This body joins a 63.0 mm grooved adapter to a clamped hose of 50.8 mm bore at 90 degrees; 5,000 are needed a year, for water, fuel and oil outdoors. Measured from the centre of its mouth, a 66.7 x 50.8 x 6.35 mm gasket seats 48 mm up, and two 6.47 mm pins, 30.5 mm long and knurled to 6.6 mm at one end, lie 23.5 mm up and 37.7 mm to either side, each carrying an 11 mm wide cam arm that reaches 61.1 mm above its pin when shut, turns its 10 mm lobe into the bore and stops on a flat 35 mm from the axis; a 2 mm wire clip crosses 45 mm out and 21.5 mm up, and snaps over tips 48.3 mm out and 27 mm across. It must bear 14 bar and 3,600 N on each pin, keep a 35 mm passage, stay within 145 mm of the mouth and weigh under 520 g.

The mass limit rules out steel: the neck and shank alone would weigh 820 g at the same walls. I use A356-T6, gravity die cast round a sand core, because no metal core can be drawn from the bend.

A 30 mm bend puts the top 128.5 mm above the mouth. The ears stand either side of the bend's plane, because in that plane a shut arm, which ends 84.6 mm above the mouth, would hit the neck's underside at 77.5 mm. They also draw sideways there, with 2 degrees of draft.

The bore is 63.5 mm, and a 1.65 mm lip holds the gasket. Bore, groove and seat are turned in one chucking, since seat and pivots together set the gasket's squeeze. Pin holes are reamed to 6.5 mm in line, so the knurl grips one ear.

The passage is 40 mm, with 4.5 mm of wall in the neck. Two 52.9 mm barbs hold the hose, with plain lands behind them for clamps. The ears' roots are the most stressed place and need a proof test.

The model, in CadQuery:

```python
"""Body."""

import cadquery as cq
from math import radians, tan

BORE_D, LEAD_IN = 63.5, 1.2
PIVOT_X, PIVOT_Z = 37.7, 23.5
SEAT_Z = PIVOT_Z + 24.5  # the adapter squeezes the gasket by 1.15 at dead centre and by 0.95 when locked
GROOVE_D, GROOVE_W, GROOVE_CORNER = 66.8, 6.6, 0.5
MOUTH_R, MOUTH_H, MOUTH_EDGE = 38, 8.3, 0.6
WAIST_R, WAIST_Z0, WAIST_Z1 = 34.5, 10.2, 36.7
BAND_R, BAND_Z0, BAND_Z1 = 37.3, 39.5, 51.4
FOOT_R, FOOT_Z0, FOOT_Z1 = 26.2, 53, 55.5
RIB = [(22.2, 24), (22.2, 28.6), (20.6, 30.1), (14, 30.4)]  # section; the long flank draws with the die
RIB_EDGE = 0.6
FEED_Y, FEED_Z = MOUTH_R + 0.5, 26  # pad for the casting's riser, milled flat
FEED_W, FEED_L, FEED_DEPTH, FEED_FLARE = 14, 44, 6, 30
DRAFT, CAST_EDGE = 2, 1.5
LEAN = tan(radians(DRAFT))
TUBE_D, PASSAGE_D = 49, 40
THROAT_D, THROAT_H = 46, 8
SHANK_Z = 102
SHANK_END, SHANK_L, BEND_R = 120, 70, 30
BARB_D, SHANK_D = 53, 50
BARB_L, BARB_PITCH, BARB_BACK, BARB_EDGE = 10, 38, 1, 0.5
EAR_Y, EAR_Z, EAR_ROOT = 15, 23, 29
EAR_TIP, EAR_TIP_H, EAR_SLOPE = 48.3, 11.4, 33
EAR_CORNER, EAR_EDGE, EAR_FILLET = 3, 0.6, 0.5
GUSSET_R, GUSSET_FILLET = 37, 5  # blends the ears' tops into the band
RECESS_X, RECESS_L, RECESS_H, RECESS_R, RECESS_DEPTH = 40.4, 10, 22, 5.5, 1.2
LOCK_X, LOCK_Z, LOCK_D = 45, 21.5, 3  # hole for the safety clip
SLOT_W, STOP_X = 11.8, 35  # the slot's flat floor takes the arm's toe and heel
SLOT, WINDOW = (-12.5, 15, 2.5), (-7, 10.4, 1.2)  # bottom and top from the pivot, and corner radius
PIN_HOLE = 6.5
SINK_D = 7.2


def ear_block():
    """The two ears on +x before the slot parts them, drafted for a die that opens along x."""
    root_h = EAR_TIP_H / 2 + (EAR_TIP - EAR_ROOT) * tan(radians(EAR_SLOPE))
    cheek = cq.Plane(origin=(PIVOT_X, -EAR_Y, EAR_Z), xDir=(1, LEAN, 0), normal=(LEAN, -1, 0))
    outline = (
        cq.Workplane("XZ", origin=(0, EAR_Y + 1, EAR_Z))
        .polyline([(EAR_ROOT, -root_h), (EAR_TIP, -EAR_TIP_H / 2), (EAR_TIP, EAR_TIP_H / 2), (EAR_ROOT, root_h)])
        .close()
        .extrude(2 * (EAR_Y + 1))
        .edges("|Y and >X")
        .fillet(EAR_CORNER)
    )
    gusset = (
        cq.Workplane("XY", origin=(0, 0, EAR_Z))
        .circle(GUSSET_R)
        .extrude(2 * root_h)
        .rotate((0, 0, 0), (0, 0, 1), 180)
    )
    side = [(x, EAR_Y - (x - PIVOT_X) * LEAN) for x in (EAR_ROOT, EAR_TIP + 1)]
    drafted = (
        cq.Workplane("XY")
        .polyline([(x, -y) for x, y in side] + side[::-1])
        .close()
        .extrude(BAND_Z1 - CAST_EDGE)
    )
    ears = outline.union(gusset).intersect(drafted)
    ears = ears.edges("%ELLIPSE").edges(">Z").fillet(GUSSET_FILLET)
    ears = ears.faces("<Y or >Y").edges().filter(lambda e: e.Center().x > PIVOT_X).fillet(EAR_EDGE)

    hollow = (
        cq.Workplane(cheek)
        .workplane(offset=-RECESS_DEPTH)
        .moveTo(RECESS_X - PIVOT_X, 0)
        .line(RECESS_L, -RECESS_H / 2)
        .line(0, RECESS_H)
        .close()
        .extrude(2 * RECESS_DEPTH)
        .edges("<X")
        .fillet(RECESS_R)
    )
    return ears.cut(hollow).cut(hollow.mirror("XZ"))


def elbow(d, start, end):
    """A round bar that rises from z = start, turns through the bend and ends at y = -end."""
    path = (
        cq.Workplane("YZ")
        .moveTo(0, start)
        .lineTo(0, SHANK_Z - BEND_R)
        .tangentArcPoint((-BEND_R, SHANK_Z), relative=False)
        .lineTo(-end, SHANK_Z)
    )
    return cq.Workplane("XY", origin=(0, 0, start)).circle(d / 2).sweep(path)


def feed_pad():
    """The face at which the riser is cut off."""
    return cq.Workplane("XZ", origin=(0, FEED_Y, FEED_Z)).slot2D(FEED_L, FEED_W, 90)


def body_outside():
    """All of the body that the die forms."""
    ears, neck = ear_block(), elbow(TUBE_D, FOOT_Z1, SHANK_END - SHANK_L)
    socket = (
        cq.Sketch()
        .polygon([(0, 0), (MOUTH_R, 0), (MOUTH_R, MOUTH_H), (WAIST_R, WAIST_Z0), (WAIST_R, WAIST_Z1), (BAND_R, BAND_Z0),
                  (BAND_R, BAND_Z1), (FOOT_R, FOOT_Z0), (TUBE_D / 2, FOOT_Z1), (0, FOOT_Z1), (0, 0)])
        .vertices(cq.selectors.BoxSelector((0, 1, -1), (MOUTH_R + 1, FOOT_Z1 - 1, 1)))
        .fillet(CAST_EDGE)
        .reset()
    )
    outside = cq.Workplane("XZ").placeSketch(socket).revolve(360, (0, 0, 0), (0, 1, 0)).union(neck)

    # Shank with two barbs; the step at its end marks how far the hose goes on, and the tip's face leans back by the draft
    land = SHANK_D / 2
    barb = [(BARB_D / 2, BARB_L), (land, BARB_L + BARB_BACK)]
    shank = (
        cq.Sketch()
        .polygon([(0, 0), (PASSAGE_D / 2, 0), (land, (land - PASSAGE_D / 2) * LEAN), *barb,
                  (land, BARB_PITCH), *[(r, y + BARB_PITCH) for r, y in barb],
                  (land, SHANK_L - CAST_EDGE), (TUBE_D / 2, SHANK_L), (0, SHANK_L), (0, 0)])
        .vertices(">X")
        .fillet(BARB_EDGE)
        .reset()
        .vertices(cq.selectors.BoxSelector((land - 0.1, 0, -1), (land + 0.1, SHANK_L, 1)))
        .fillet(CAST_EDGE)
        .reset()
    )
    outside = outside.union(
        cq.Workplane("XY", origin=(0, -SHANK_END, SHANK_Z)).placeSketch(shank).revolve(360, (0, 0, 0), (0, 1, 0))
    )

    # Four ribs between the bands
    ribs = (
        cq.Workplane("XY", origin=(0, 0, MOUTH_H - 1))
        .polyline(RIB)
        .close()
        .extrude(BAND_Z0 - MOUTH_H + 2)
        .edges("|Z")
        .fillet(RIB_EDGE)
    )
    ribs = ribs.union(ribs.mirror("XZ"))
    outside = outside.union(ribs).union(ribs.mirror("YZ"))

    # The riser's pad joins both bands at the back, on the die's parting
    outside = outside.union(feed_pad().extrude(FEED_DEPTH, taper=-FEED_FLARE))

    # Ears, with a slot for the arm between each pair and a window for its cam
    outside = outside.union(ears).union(ears.rotate((0, 0, 0), (0, 0, 1), 180))
    outside = outside.edges("|Z").filter(lambda e: EAR_Y < abs(e.Center().y) < EAR_Y + 1).fillet(EAR_FILLET)
    for side in (1, -1):
        for (low, high, corner), way, depth in ((SLOT, 1, EAR_TIP - STOP_X + 1), (WINDOW, -1, STOP_X - EAR_ROOT)):
            plane = cq.Plane(
                origin=(side * STOP_X, 0, PIVOT_Z + (low + high) / 2), xDir=(0, 1, 0), normal=(side * way, 0, 0)
            )
            opening = cq.Sketch().rect(SLOT_W, high - low).vertices().fillet(corner).reset()
            outside = outside.cut(cq.Workplane(plane).placeSketch(opening).extrude(depth, taper=-way * DRAFT))
    return outside


outside, passage = body_outside(), elbow(PASSAGE_D, SEAT_Z, SHANK_END + 1)
body = outside.cut(passage)

# Lead-in, bore, gasket groove, seat and throat
bore = (
    cq.Sketch()
    .polygon([(0, 0), (BORE_D / 2 + LEAD_IN, 0), (BORE_D / 2, LEAD_IN), (BORE_D / 2, SEAT_Z - GROOVE_W),
              (GROOVE_D / 2, SEAT_Z - GROOVE_W), (GROOVE_D / 2, SEAT_Z), (THROAT_D / 2, SEAT_Z),
              (PASSAGE_D / 2, SEAT_Z + THROAT_H), (0, SEAT_Z + THROAT_H), (0, 0)])
    .vertices(cq.selectors.NearestToPointSelector((GROOVE_D / 2, SEAT_Z, 0)))
    .fillet(GROOVE_CORNER)
    .reset()
)
body = body.cut(cq.Workplane("XZ").placeSketch(bore).revolve(360, (0, 0, 0), (0, 1, 0)))
body = body.faces("<Z").edges(cq.selectors.RadiusNthSelector(-1)).chamfer(MOUTH_EDGE)

# Pivot holes and clip holes
pivot = (
    cq.Workplane("XY", origin=(PIVOT_X, 0, PIVOT_Z))
    .polyline([(0, -EAR_Y - 1), (PIN_HOLE / 2, -EAR_Y - 1), (PIN_HOLE / 2, EAR_Y - (SINK_D - PIN_HOLE) / 2),
               (SINK_D / 2, EAR_Y), (SINK_D / 2, EAR_Y + 1), (0, EAR_Y + 1)])
    .close()
    .revolve(360, (0, 0, 0), (0, 1, 0))
)
clips = (
    cq.Workplane("XZ", origin=(0, EAR_Y + 1, 0))
    .pushPoints([(LOCK_X, LOCK_Z), (-LOCK_X, LOCK_Z)])
    .circle(LOCK_D / 2)
    .extrude(2 * (EAR_Y + 1))
)
body = body.cut(pivot).cut(pivot.mirror("YZ")).cut(clips)

result = body
```
